A knob's pinion raises and lowers a microscope's head through this toothed part, which rides on the focus slide.

- Pinion: steel, 14 teeth, module 0.5, 20° pressure angle, profile shift +0.3, 7 mm wide. Its axis lies 9.15 mm from the slide's seat for this part.
- Contact: from 5.5 to 47.5 mm below the slide's upper end as the head travels 42 mm.
- Seat: a channel in the slide, 6.1 mm wide and 1.15 mm deep.
- Screws: M2, through the slide at 8.5, 26 and 43.5 mm below its upper end, reaching 2.95 mm past the seat.
- Room: a slot 7 mm wide and 6.4 mm deep from the seat. A wire sleeve crosses below it, with its top 53.2 mm below the slide's upper end.
- Load: 20 N at the rim of a 35 mm knob gives 20 x 17.5 / 3.5 = 100 N along the teeth.
- Indoors, greased; 10,000 a year.

Bought square bar, 6 x 6 mm, already fits the channel and the slot, so the rack needs only sawing, milling and tapping. I chose brass because it cuts easily and runs well against a greased steel pinion.

Its strength is ample. A tooth is 1.2 mm thick at the root and 1.125 mm high. With the full 100 N at its tip, the bending stress is 100 x 1.125 / (6 x 1.2² / 6) = 78 MPa, well below the yield strength of drawn brass.

The bar is 52.5 mm long and ends just above the wire sleeve. Its 32 tooth gaps span 48.7 mm, so the pinion still has teeth on both sides at either end of the 42 mm travel. The gaps are cut 0.04 mm wide of nominal, for backlash.

Three M2 threads enter from the back. Their drill points stop about 0.15 mm short of the tooth roots, so the holes do not break into the teeth.

The part in CadQuery (millimetres):

```python
"""Rack, placed as in the microscope: the slide's upper end is at z = 183.5,
the seat at y = 90.35, and the teeth face +y."""

from math import pi, radians, tan
import cadquery as cq

PITCH = {1.6: 0.35, 2: 0.4, 2.5: 0.45, 3: 0.5, 4: 0.7}
ARM_TOP = 183.5
MODULE, TEETH, SHIFT, BACKLASH = 0.5, 14, 0.3, 0.04
PINION_Y, PINION_Z = 99.5, 163
RACK_W = 6
RACK_Z = 131
RACK_SCREWS = (140, 157.5, 175)
RACK_TAP = 3.6
RACK_TIP = PINION_Y - MODULE * (TEETH / 2 + SHIFT - 1)
RACK_Y = RACK_TIP - RACK_W


def slope(angle):
    return tan(radians(angle))


def tapped(m, depth):
    """A tapped hole along +y from the rack's back; it stands at its major diameter."""
    d, drilled = m - PITCH[m], depth + 1.6 * PITCH[m]
    return (
        cq.Workplane("XY", origin=(0, RACK_Y, 0))
        .polyline([
            (0, 0),
            (m / 2, 0),
            (m / 2, depth),
            (d / 2, depth),
            (d / 2, drilled),
            (0, drilled + 0.3 * d),
        ])
        .close()
        .revolve(360, (0, 0, 0), (0, 1, 0))
    )


step, flank = pi * MODULE, MODULE * slope(20)
gap = step / 4 + BACKLASH / 2
first, last = int((RACK_Z + 1 - PINION_Z) / step), int((ARM_TOP - 1 - PINION_Z) / step)

tooth_gap = (
    cq.Workplane("YZ", origin=(0, RACK_TIP, PINION_Z))
    .polyline([
        (0, gap + flank),
        (-2.25 * MODULE, gap - 1.25 * flank),
        (-2.25 * MODULE, 1.25 * flank - gap),
        (0, -gap - flank),
    ])
    .close()
    .extrude(RACK_W, both=True)
    .val()
)
tooth_gaps = (
    cq.Workplane("XY")
    .pushPoints([(0, 0, k * step) for k in range(first, last + 1)])
    .eachpoint(lambda loc: tooth_gap.moved(loc))
)

rack = (
    cq.Workplane("XY", origin=(0, RACK_Y, RACK_Z))
    .box(RACK_W, RACK_W, ARM_TOP - RACK_Z, centered=(True, False, False))
    .cut(tooth_gaps)
)
screw_hole = tapped(2, RACK_TAP)
for z in RACK_SCREWS:
    rack = rack.cut(screw_hole.translate((0, 0, z)))

result = rack
```
